Please design the leg of a folding table tripod; three make a set, so 300,000 a year. Datum: the pivot axis, with x along the leg to the foot and z outward from the hub.

The hub axis lies at z -12.5. The hub offers a slot 8.8 mm wide, open to 3.9 mm behind the pivot, and a pin of 2 x 14 mm. Its lower half reaches x 5.5 when the leg is shut. Spread by 70°, the leg stops on a roof 3.5 mm from the pivot axis, on the +z side.

Shut, the three legs share a round handle of at most Ø33.5, 120° each. Spread, the pivot stands 34 mm above the table. A 1 mm rubber pad, 6.9 mm long and tapering from 16.4 to 8.8 mm wide, goes under the foot, its wide edge 87.4 mm from the hub axis.

The foot carries up to 3.5 N. The leg must stay wherever the hand leaves it.

Stiffness at low weight and a steady drag in the pivot are what count here. The leg is a moulding in glass-filled nylon that reaches 83 mm from the pivot: a curved skin 1.8 mm thick on a 16 mm radius, so that three shut legs form a round handle. The inner side is open, with a spine and 1.2 mm cross and diagonal ribs against twisting.

The tongue is 8.4 mm wide. Each flank has a seat 0.5 mm deep for an O-ring of 1 mm cord. With 0.2 mm of play beside it, the ring is squeezed into 0.7 mm and gives the drag.

At the foot, 3.5 N × 70 mm makes 245 N mm near the pivot. In the cored tongue that is some 6 MPa.

The foot is cut parallel to the table at 70°. Its recess is 0.6 mm deep, so the pad stands 0.4 mm proud. Slides form the tongue and its pin hole. With all its walls square to the table, 20° off the draw along z, the heel wall would overhang the core by 0.6 mm × sin 20° = 0.2 mm. So only the toe wall, which the core leaves freely, stands square; the heel and side walls run along z with at least 1° of draft. This opens the recess's mouth by 0.6 mm × tan 21° = 0.2 mm at the heel.

The model, in CadQuery:

```python
"""Leg. x runs from the pivot to the foot, z outward."""

import math
import cadquery as cq

DRAFT = 1
FINE_DRAFT = 0.6
WALL = 2
RIB_T = 1.2
ROOT_FILLET = WALL / 4
SEAM = 0.1
PLAY = 0.2
RING_CORD, RING_SEAT, PIN_PLAY = 1, 0.5, 0.1  # an O-ring in each flank of the tongue, squeezed from 1 to 0.7 mm, gives the pivot its drag
HUB_D = 33.5
PIVOT_R = 12.5
PIVOT_Z = 34
LEG_SPREAD = 70
LEG_R, LEG_W, LEG_START, LEG_END, LEG_FLARE, LEG_ROOM_W = 16, 22, 6.2, 83, 19, 17.6
LEG_RIB_X, LEG_RIB_PITCH, LEG_RIB_Z, LEG_PIPS = 21, 14.5, -6.4, (19, 64)
TONGUE_W = 8.4
TONGUE_GAP = 4.4
TONGUE_EYE = 2.8
LEG_PIN_D = 2
FOOT_L, FOOT_T, FOOT_PROUD = 9.5, 1, 0.4


def sin(a):
    return math.sin(math.radians(a))


def cos(a):
    return math.cos(math.radians(a))


def tan(a):
    return math.tan(math.radians(a))


LEG_TOP = LEG_R - PIVOT_R
FOOT_PLANE = cq.Plane(
    cq.Location((0, 0, 0), (0, 1, 0), LEG_SPREAD - 90) * cq.Location((-PIVOT_R, 0, -PIVOT_Z))
)  # the floor, seen from a spread leg
FOOT_TIP = PIVOT_R + (LEG_END - (PIVOT_Z - FOOT_PROUD) * cos(LEG_SPREAD)) / sin(LEG_SPREAD)


def outline(*points):
    """A polygon; a third number rounds that corner."""
    corners = [p[:2] for p in points]
    sketch = cq.Sketch().polygon([*corners, corners[0]])
    for x, y, r in (p for p in points if len(p) == 3):
        sketch = sketch.vertices(cq.selectors.NearestToPointSelector((x, y, 0))).fillet(r).reset()
    return sketch


def flanked(*points):
    """A polygon from its upper half."""
    return outline(*[(x, -y, *r) for x, y, *r in points], *points[::-1])


def foot_outline(play=0):
    toe, heel = play - 1.2, 1.4 - FOOT_L - play
    return outline((toe, -8.2 - play, 0.8), (toe, 8.2 + play, 0.8), (heel, 4.4 + play, 0.8), (heel, -4.4 - play, 0.8))


half, low, room = LEG_W / 2, -PIVOT_R, LEG_ROOM_W / 2
ribs = [LEG_RIB_X + k * LEG_RIB_PITCH for k in range(3)]
heel = LEG_END - FOOT_L

# the hollow
base = cq.Workplane("XY", origin=(0, 0, low))
hollow = base.placeSketch(
    flanked((LEG_START + WALL, room, 1), (heel + 4.2, room), (heel + 4.2, room - 1), (heel - 1.6, 3.6, 1))
).extrude(LEG_TOP - low, taper=FINE_DRAFT)
coring = (  # coring under the pad
    base.placeSketch(outline((heel + 1.9, 0.6), (heel + 7.3, 0.6), (heel + 7.3, 6.9, 0.7), (heel + 1.9, 3.7)))
    .extrude(LEG_TOP - low, taper=DRAFT)
    .mirror("XZ", union=True)
)
hollow = hollow.union(coring).intersect(
    cq.Workplane("YZ", origin=(0, 0, low)).circle(LEG_R - 1.8).extrude(LEG_END)
)

# the ribs hang from the top of the leg and narrow downwards
rib_h = LEG_TOP - LEG_RIB_Z
top = cq.Workplane(cq.Plane((0, 0, LEG_TOP), (1, 0, 0), (0, 0, -1)))
hollow = hollow.cut(
    top.pushPoints([((ribs[0] + ribs[2] + LEG_RIB_PITCH) / 2, 0)])
    .rect(ribs[2] + LEG_RIB_PITCH - ribs[0], 1.8)
    .extrude(rib_h, taper=FINE_DRAFT)
)
hollow = hollow.cut(top.pushPoints([(x, 0) for x in ribs]).rect(RIB_T, LEG_W).extrude(rib_h, taper=FINE_DRAFT))
for x, way in ((ribs[0], 1), (ribs[1], -1), (ribs[2], 1)):
    for s in (1, -1):
        slanted = cq.Plane(
            (x + LEG_RIB_PITCH / 2, s * room / 2, LEG_TOP), (LEG_RIB_PITCH, s * way * room, 0), (0, 0, -1)
        )
        hollow = hollow.cut(
            cq.Workplane(slanted)
            .rect(math.hypot(room, LEG_RIB_PITCH) + 2 * RIB_T, RIB_T)
            .extrude(rib_h, taper=FINE_DRAFT)
        )
hollow = hollow.cut(top.pushPoints([(ribs[0], 0), (ribs[2], 0)]).circle(2.5).extrude(rib_h, taper=FINE_DRAFT))
hollow = hollow.cut(
    top.pushPoints([(ribs[0] / 2, s * (TONGUE_GAP + TONGUE_W) / 4) for s in (1, -1)])
    .rect(ribs[0], (TONGUE_W - TONGUE_GAP) / 2)
    .extrude(rib_h, taper=FINE_DRAFT)
)
hollow = hollow.faces("%CYLINDER").edges().fillet(ROOT_FILLET)

# the leg's outside
leg = base.placeSketch(
    flanked((LEG_START, LEG_R - 1), (LEG_FLARE - 4, half + 0.1, 18), (LEG_END + 0.1, half + 0.1, 2))
).extrude(LEG_TOP + 1 - low, taper=FINE_DRAFT)
leg = leg.intersect(
    cq.Workplane("YZ", origin=(0, 0, low)).circle(LEG_R).extrude(LEG_END + 0.5).faces(">X").edges().fillet(2.2)
)

# the third of the shut tripod that one leg may fill, seen along the leg
apex = PLAY / sin(60) - PIVOT_R
leg = leg.intersect(
    cq.Workplane("YZ")
    .polyline([(0, apex), (HUB_D * sin(60), apex + HUB_D / 2), (-HUB_D * sin(60), apex + HUB_D / 2)])
    .close()
    .extrude(LEG_END + 1)
)
rim = low + (room + PLAY / cos(60)) / tan(60)
leg = leg.cut(
    cq.Workplane("XZ")
    .polyline([(0, rim), (heel - 3, rim), (heel - 0.5, low), (0, low)])
    .close()
    .extrude(LEG_W, both=True)
)

# the foot
leg = leg.cut(
    cq.Workplane(FOOT_PLANE)
    .workplane(offset=FOOT_PROUD)
    .rect(3 * LEG_END, 2 * LEG_W)
    .extrude(-LEG_W - FOOT_PROUD)
)
slip = FOOT_T * tan(90 - LEG_SPREAD + DRAFT)  # heel and sides of the pad's recess open along z, so that the core leaves it; the toe stands square to the table
leg = leg.cut(
    cq.Workplane(FOOT_PLANE)
    .placeSketch(
        foot_outline(SEAM + slip / 2).moved(cq.Location((FOOT_TIP - slip / 2, 0, 0))),
        foot_outline(SEAM).moved(cq.Location((FOOT_TIP, 0, FOOT_T))),
    )
    .loft()
)

leg = leg.cut(hollow)
leg = leg.cut(
    cq.Workplane("XY", origin=(LEG_START + WALL / 2, 0, low))
    .rect(WALL + 2, 2 * (room - 0.6))
    .extrude(LEG_RIB_Z + 2.6 - low, taper=DRAFT)
)

# the tongue that goes into the hub
tongue = (
    cq.Workplane("XY", origin=((LEG_START - LEG_TOP) / 2, 0, -LEG_TOP))
    .rect(LEG_START + LEG_TOP + 2, TONGUE_W)
    .extrude(2 * LEG_TOP + 1)
    .intersect(
        cq.Workplane("XZ", origin=(2 * LEG_START, 0, 0))
        .slot2D(4 * LEG_START + 2 * LEG_TOP, 2 * LEG_TOP)
        .extrude(LEG_W, both=True)
    )
    .intersect(cq.Workplane("YZ", origin=(-LEG_START, 0, low)).circle(LEG_R).extrude(LEG_START + LEG_END))
    .cut(
        cq.Workplane("XY", origin=((TONGUE_EYE + LEG_START) / 2, 0, -LEG_TOP))
        .rect(LEG_START - TONGUE_EYE, TONGUE_GAP)
        .extrude(2 * LEG_TOP - 1.8, taper=DRAFT)
    )
)
leg = leg.union(tongue)

# a pivot hole, and a seat for an O-ring in each flank
leg = leg.cut(cq.Workplane("XZ").circle((LEG_PIN_D + PIN_PLAY) / 2).extrude(TONGUE_W, both=True))
for s in (1, -1):
    leg = leg.cut(
        cq.Workplane("XZ", origin=(0, s * TONGUE_W / 2, 0))
        .circle((LEG_PIN_D + 2.5 * RING_CORD) / 2)
        .extrude(s * RING_SEAT)
    )

leg = leg.cut(
    cq.Workplane("XY", origin=(0, 0, LEG_RIB_Z))
    .pushPoints([(ribs[0], 0), (ribs[2], 0)])
    .circle(1)
    .extrude(-LEG_RIB_Z, taper=DRAFT)
)
leg = leg.cut(
    base.pushPoints([(x, s * (half + room) / 2) for x in LEG_PIPS for s in (1, -1)])
    .circle(0.6)
    .extrude(rim + 2 - low)
)

result = leg
```
